This closes the belt room in one cheek of a robot's wrist and comes off when the belt is changed. Sizes are in mm, x forward from the wrist axis, heights from the cover's seating face.

- The cheek's rim follows two arcs joined by tangents: radius 116 at x 0 and radius 106 at x −278. It is 8 wide, with a gasket on it.
- M5 threads in the rim: (−375, 0), (−235, ±98.6) and (−65, ±104.7). One more, on a post, at (103, 0).
- Pulley screws turn inside at x 0 and x −307.6, up to 13.5 high.
- It may stand out 25 at most, as the wrist works between panels.
- It must keep out dust and splashes, and take spatter and knocks.
- 300 a year; tooling must pay for itself in three years.

A shallow dish is needed, stiff enough to press a gasket between screws up to 200 mm apart. Bent sheet would not follow the rounded outline without welding, and 900 pieces in three years do not repay a die. It is sand cast in A356, then faced on the rim and drilled.

The rim is 8 mm wide, matching the cheek. The roof is 4.5 mm thick and the cover 20 mm high. Its inside is therefore at 15.5 mm, 2 mm above the turning screws, and it stays 5 mm inside the limit, as its screw heads lie below the roof.

The walls have 3° of draft, and a 9 mm radius round the top lets panels slide off.

Six bosses, about 14 mm across, carry the screws' load straight down to the seating face. All but the front one lie in the rounded edge. With a flat top, each of these would break out of it in a step 1.8 mm high, and a cap screw's head would stand 2.6 mm above the outer lip of its 10 mm counterbore, so a panel could catch on both. The bosses therefore end at the rounded skin, and the screws are M5 x 25 with button heads, 2.75 mm high.

Each boss has a 5.5 mm hole with an 11 mm counterbore, 4.5 mm deep, which leaves 0.75 mm round the 9.5 mm head. The head's top is at 18.25 mm, and its dome lies over 1 mm under the line of the skin. In the rounded edge the counterbore's outer lip lies below its chamfer, so it is deburred by hand.

The model, in build123d:

```python
"""Wrist cover. Here x counts from a point 1250 behind the wrist axis; z counts from the seating face, away from the cheek."""

import math
from functools import cache
from typing import NamedTuple
from build123d import *

class Holes(NamedTuple):
    """Like holes in one face, whose z points out of the metal."""

    name: str
    face: Plane
    spots: tuple
    d: float
    depth: float
    kind: str = "tap"  # tap, tap through, ream, blind or clear
    sink: tuple = ()  # counterbore: diameter, depth
    mouth: float = 0  # chamfer, where the hole lies open to the hand

    def places(self, above=0):
        return [self.face.location * Pos(x, y, above) for x, y in self.spots]

    def heads(self):
        return self.places(-self.sink[1] if self.sink else 0)


class Seat(NamedTuple):
    """A bored seat in a face, with the diameter that is cast or drilled before it."""

    name: str
    face: Plane
    d: float
    depth: float
    rough: float


class Land(NamedTuple):
    """A face that is milled flat: a ring (outer, inner diameter) or an oblong (x0, x1, y0, y1)."""

    name: str
    face: Plane
    size: tuple
    stock: float = 3


class Bolts(NamedTuple):
    """A circle of screws."""

    count: int
    circle: float
    d: int
    start: float = 0
    leave_out: tuple = ()

    @property
    def spots(self):
        return tuple(polar(self.circle / 2, self.start + 360 * k / self.count) for k in range(self.count) if k not in self.leave_out)


class Reducer(NamedTuple):
    """A cycloidal reducer; z runs from its output face toward its input."""

    flange_d: float
    flange: tuple  # from, to
    body_d: float
    tail_d: float
    race_d: float
    carrier_d: float
    input_d: float
    nose: float  # how far the carrier stands out of the case
    length: float
    groove: float  # O-ring groove on the case's spigot
    case_bolts: Bolts
    carrier_bolts: Bolts
    sunk: int  # heads of the case screws: sunk on the output side (-1), on the input side (1) or proud (0)
    dowel: tuple  # radius, diameter
    recess_d: float = 0  # in the output face
    tube_d: float = 0


def polar(radius, angle, about=(0, 0)):
    return about[0] + radius * math.cos(math.radians(angle)), about[1] + radius * math.sin(math.radians(angle))


def facing(way, x=0, y=0, z=0):
    """The plane at a point that looks along an axis."""
    normal = {"+x": (1, 0, 0), "-x": (-1, 0, 0), "+y": (0, 1, 0), "-y": (0, -1, 0), "+z": (0, 0, 1), "-z": (0, 0, -1)}[way]
    return Plane((x, y, z), (0, normal[0], 0) if normal[0] else (1, 0, 0), normal)


FOREARM_LENGTH = 1250
DRAFT = 1.5
STOCK = 3  # on cast faces that are machined
LEAD_IN = 0.8
EDGE_BREAK = 0.5  # on cut edges that a hand meets
MILL_CORNER = 9.5
PITCH = {3: 0.5, 4: 0.7, 5: 0.8, 6: 1, 8: 1.25, 10: 1.5, 12: 1.75, 16: 2, 24: 3}  # ISO 261
TAP_DRILL = {3: 2.5, 4: 3.3, 5: 4.2, 6: 5, 8: 6.8, 10: 8.5, 12: 10.2, 16: 14, 24: 21}
CLEAR = {3: 3.4, 4: 4.5, 5: 5.5, 6: 6.6, 8: 9, 10: 11, 12: 13.5, 16: 17.5}  # ISO 273
SINK = {5: (10, 5.5), 6: (11, 6.5), 8: (15, 8.5), 10: (18, 10.5), 12: (20, 13), 16: (26, 17)}  # DIN 974
REDUCER_5 = Reducer(220, (68, 85), 192, 192, 176, 156, 19, 6, 85, 60, Bolts(24, 206, 6, 7.5), Bolts(16, 124, 12, 11.25, (0, 1, 6, 7, 8, 9, 14, 15)), 1, (-62, 8))
FORK = [(972, 0, 106), (FOREARM_LENGTH, 0, 116)]
FAR_FORK = [(972, 0, 90), (FOREARM_LENGTH, 0, 72)]
RIM_WALL = 8
COVER_HEIGHT = 20
COVER_WALL = 4.5
COVER_EDGE = 9
COVER_SCREWS, COVER_INSET = {-1: (1015, 1185), 1: (965, 1185)}, 9  # x of those along the sides; one more at each tip


def cover_spots(side):
    (x0, _, r0), (x1, _, r1) = FORK if side < 0 else FAR_FORK
    along = [(x, s * (r0 + (r1 - r0) * (x - x0) / (x1 - x0) - COVER_INSET)) for x in COVER_SCREWS[side] for s in (-1, 1)]
    return ((x0 - r0 + COVER_INSET, 0), *along, (x1 + (REDUCER_5.case_bolts.circle / 2 if side < 0 else r1 - COVER_INSET), 0))


def outline(circles, grow=0):
    """Arcs (x, y, radius) joined by tangents, anticlockwise; a negative radius is a hollow."""
    circles = [(Vector(x, y), r + grow) for x, y, r in circles]
    normals = []
    for (a, ra), (b, rb) in zip(circles, circles[1:] + circles[:1]):
        normals.append(math.degrees(math.atan2((b - a).Y, (b - a).X) - math.acos((ra - rb) / (b - a).length)))
    with BuildSketch(mode=Mode.PRIVATE) as sketch:
        with BuildLine():
            for k, (centre, r) in enumerate(circles):
                start, end = normals[k - 1], normals[k]
                sweep = (end - start) % 360 - (360 if r < 0 else 0)
                ThreePointArc(*(centre + polar(r, start + sweep * f) for f in (0, 0.5, 1)))
                after, r_after = circles[(k + 1) % len(circles)]
                Line(centre + polar(r, end), after + polar(r_after, end))
        make_face()
    return upward(sketch.face())


def upward(face):
    return face if face.normal_at().Z > 0 else -face


def rounded(corners):
    """A polygon whose corners are sharp (x, y) or rounded (x, y, radius)."""
    with BuildSketch(mode=Mode.PRIVATE) as sketch:
        Polygon(*(c[:2] for c in corners), align=None)
        for x, y, radius in (c for c in corners if len(c) == 3):
            fillet(sketch.vertices().sort_by_distance((x, y, 0))[0], radius)
    return upward(sketch.face())


def oblong(x0, x1, y0, y1, radius=0):
    return rounded([(x, y, radius) if radius else (x, y) for x, y in ((x0, y0), (x1, y0), (x1, y1), (x0, y1))])


def disc(x, y, radius):
    return Pos(x, y) * Face(Wire.make_circle(radius))


def tapered(profile, height, draft=DRAFT, edge=0):
    """A profile drawn up with draft, its top edge rounded."""
    with BuildPart(mode=Mode.PRIVATE) as body:
        extrude(profile, height, taper=draft)
        if edge:
            fillet(body.faces().sort_by(Axis.Z)[-1].edges(), edge)
    return body.part


def turned(corners, on=Plane.XY):
    """A half section (radius, z) revolved about a plane's normal."""
    with BuildPart(mode=Mode.PRIVATE) as body:
        revolve(Plane.XZ * rounded(corners), Axis.Z)
    return on.location * body.part


def drill_depth(holes):
    """How deep the drill goes at its full diameter."""
    return holes.depth + {"tap": 2 * PITCH.get(holes.d, 0), "ream": 1.5 * (8 <= holes.d <= 20)}.get(holes.kind, 1)


def drill_d(holes):
    return TAP_DRILL[holes.d] if "tap" in holes.kind else holes.d - (0.2 if holes.d < 13 else 0.5) if holes.kind == "ream" else holes.d


def machine(*features):
    """Cuts lands, seats and holes from the piece being built."""
    cuts = []
    for f in features:
        if isinstance(f, Land):
            profile = disc(0, 0, f.size[0] / 2) if len(f.size) == 2 else oblong(*f.size, MILL_CORNER)
            extrude(f.face * profile, f.stock + 1, mode=Mode.SUBTRACT)
        elif isinstance(f, Seat):
            r = f.d / 2
            cuts.append(turned([(0, -f.depth), (r, -f.depth), (r, -LEAD_IN), (r + LEAD_IN + 0.2, 0.2), (0, 0.2)], f.face))
        else:
            r, core, deep = f.d / 2, drill_d(f) / 2, drill_depth(f)
            tip = [(0, -deep - 0.6 * core), (core, -deep), *[(core, -f.depth)] * (deep > f.depth and r - core > 0.2), (r, -f.depth)] if f.kind in ("tap", "ream", "blind") else [(0, -deep), (r, -deep)]
            rim = f.sink[0] / 2 if f.sink else r
            step = [(r, -f.sink[1]), (rim, -f.sink[1])] if f.sink else []
            mouth = [(rim, -f.mouth), (rim + f.mouth + 0.2, 0.2)] if f.mouth else [(rim, 0.2)]
            tool = turned([*tip, *step, *mouth, (0, 0.2)])
            cuts += [at * tool for at in f.places()]
    if cuts:
        add(cuts, mode=Mode.SUBTRACT)


@cache
def cover_casting(side):
    """The screws' bosses are left standing in the room, so none breaks out of the rounded skin."""
    with BuildPart() as room:
        add(Pos(0, 0, -STOCK) * tapered(outline(FORK if side < 0 else FAR_FORK, -RIM_WALL), COVER_HEIGHT + STOCK - COVER_WALL, 3, 4))
        add([facing("-z", x, y, COVER_HEIGHT - 3).location * tapered(disc(0, 0, 7.2), COVER_HEIGHT + STOCK - 3, 2) for x, y in cover_spots(side)], mode=Mode.SUBTRACT)
    with BuildPart() as casting:
        add(Pos(0, 0, -STOCK) * tapered(outline(FORK if side < 0 else FAR_FORK), COVER_HEIGHT + STOCK, 3, COVER_EDGE))
        add(room.part, mode=Mode.SUBTRACT)
    return casting.part


def cover_holes(side):
    """For M5 button heads, which are 9.5 across and so need the counterbore of the next size."""
    return Holes("cover screws", facing("+z", z=COVER_HEIGHT), cover_spots(side), CLEAR[5], COVER_HEIGHT, "clear", (SINK[6][0], 4.5), EDGE_BREAK)


side = -1

with BuildPart() as cover:
    add(cover_casting(side))
    split(bisect_by=Plane.XY)
    machine(cover_holes(side))

result = cover.part
```
